This piece carries one lift motor of a camera drone above the end of its arm. Origin: the rotor's axis; x runs outward along the arm.

- It rests on two clamps, each 10 mm long in x, centred at x = −47 and x = +50. Each has M3 threads at y = ±21.5.
- The motor's foot is 44 mm across, with four M4 threads on a 32 mm circle at 45 degrees to x. Its screws come from below.
- The motor's shaft ends 2.5 mm below the foot and carries a turning retaining clip 12 mm across.
- The arm is a round tube 35 mm across. Its top lies 3.5 mm below the clamps' upper faces. M4 screw heads are domed, 7.6 mm across and 2.2 mm high.
- Load: 125 N upward on the axis.
- The motor draws cooling air from below, out to a radius of 37.5 mm.
- 480 a year, for dry outdoor use.

Everything here lies in one plane, so a flat laser-cut plate does the job with no bends or machining.

The plate works as a beam 97 mm long between the clamps. 125 N on the axis gives 3.0 N m. At the weakest section, through the middle hole, 38 mm of width remains. With 2.5 mm of 6061-T6 that is 76 MPa, even before counting the stiffness of the motor's foot. The same 2.5 mm just covers the end of the shaft, so nothing turns below the plate near the arm.

- The outline is 107 × 52 mm. It ends flush with the clamps, and is narrow enough to leave air openings at the motor's sides.
- A 14 mm hole on the axis clears the 12 mm clip by 1 mm all round.
- Four 4.5 mm holes take the motor's screws. Their heads stay more than 3 mm clear of the arm's round surface.
- Four 3.4 mm holes take the clamp screws.

The corners are rounded to 4 mm and the plate is anodised black.

CAD program (CadQuery, mm):

```python
"""Motor plate."""

import math
import cadquery as cq

CLEAR = {2: 2.4, 2.5: 2.9, 3: 3.4, 4: 4.5}
SIDES = (1, -1)


def polar(r, angle):
    return r * math.cos(math.radians(angle)), r * math.sin(math.radians(angle))


def ring_of(d, count, first=0):
    return [polar(d / 2, first + k * 360 / count) for k in range(count)]


CLAMPS = (753, 850)
CLAMP_T = 10
CLAMP_W = 50
CLAMP_SCREW_Y = 21.5
MOTOR_R, MOTOR_PLATE_T, MOTOR_PORT = 800, 2.5, 14
MOTOR_HOLES = ring_of(32, 4, 45)

PLATE_SCREWS = [(x - MOTOR_R, s * CLAMP_SCREW_Y) for x in CLAMPS for s in SIDES]

plate = (
    cq.Workplane("XY")
    .center(sum(CLAMPS) / 2 - MOTOR_R, 0)
    .rect(CLAMPS[1] - CLAMPS[0] + CLAMP_T, CLAMP_W + 2)
    .extrude(MOTOR_PLATE_T)
    .edges("|Z")
    .fillet(4)
)
plate = (
    plate.faces(">Z")
    .workplane(origin=(0, 0, MOTOR_PLATE_T))
    .hole(MOTOR_PORT)
    .faces(">Z")
    .workplane(origin=(0, 0, MOTOR_PLATE_T))
    .pushPoints(MOTOR_HOLES)
    .hole(CLEAR[4])
    .faces(">Z")
    .workplane(origin=(0, 0, MOTOR_PLATE_T))
    .pushPoints(PLATE_SCREWS)
    .hole(CLEAR[3])
)

result = plate
```
